- Hollow shaft that carries a worm wheel's motion into a strain wave gear. The same shaft serves two joints of a robot arm.
- Datum: the gear ring's seat, z = 0, with z toward the gear.
- Bearings: 25 x 37 x 7 from z = -30 to -23; 40 x 52 x 7 from -8 to -1.
- Worm wheel: bore 25, from -23 to -9.
- Wave generator: D-shaped bore 25 with a flat 0.8 deep, starting at z = 1.
- A cable tube of 18 mm passes through and turns slowly. A bush 20 outside and 20 long centres it inside this shaft.
- Torque up to 5.8 N m; speed up to 800 rpm.
- Runs in grease, sealed.
- 60 a year.

The neighbours leave a thin tube: 25 mm outside for bearing and wheel, 20 mm inside for the bush. Torque isn't the problem. In a 25 x 20 mm tube, 5.8 N m gives about 3 MPa of shear. I choose 42CrMo4 because a 2.5 mm wall must stay round under press fits.

It is turned from bar, 45 mm long, and the second end is turned in a collet. Each seat has its own fit. The bearing seats are 0.012 mm over size. The wheel's seat is 0.04 mm over, as it must pass on torque. The wave generator's seat is 0.03 mm under, to leave room for retaining compound.

A collar, 43 mm across and 1 mm thick, separates the wheel from the large bearing and gives each a stop. A shoulder 30 mm across sets the wave generator at z = 1. The milled flat drives it and leaves 1.7 mm of wall.

The part in FreeCAD (millimetres):

```python
"""Input shaft."""

import FreeCAD as App
import Part
from FreeCAD import Vector

SEAT = 0.012
BOND = 0.03  # play of a seat for retaining compound
PRESS = 0.04  # interference between two made pieces
FLAT = 0.8  # depth of the flat that drives the wave generator
SHAFT = 25


def turned(*profile):
    """Revolves an outline of (diameter, z) about z."""
    points = [Vector(d / 2, 0, z) for d, z in profile]
    outline = Part.Face(Part.makePolygon(points + points[:1]))
    return outline.revolve(Vector(0, 0, 0), Vector(0, 0, 1), 360)


def drive_flat(d, z0, z1):
    """Cut from a shaft, or added in its hub."""
    return Part.makeBox(2 * FLAT, d / 2, z1 - z0, Vector(d / 2 - FLAT, -d / 4, z0))


d, wheel, hub = SHAFT + SEAT, SHAFT + PRESS, SHAFT - BOND
shaft = turned((20, -31), (24, -31), (d, -30.5), (d, -23), (wheel, -22), (wheel, -9), (43, -9), (43, -8), (40 + SEAT, -8), (40 + SEAT, -1), (38, 0),
               (30, 0), (30, 1), (hub, 1), (hub, 13.5), (24, 14), (20, 14))
shaft = shaft.cut(drive_flat(SHAFT, 1, 14)).removeSplitter()

result = shaft
Part.show(result)
```
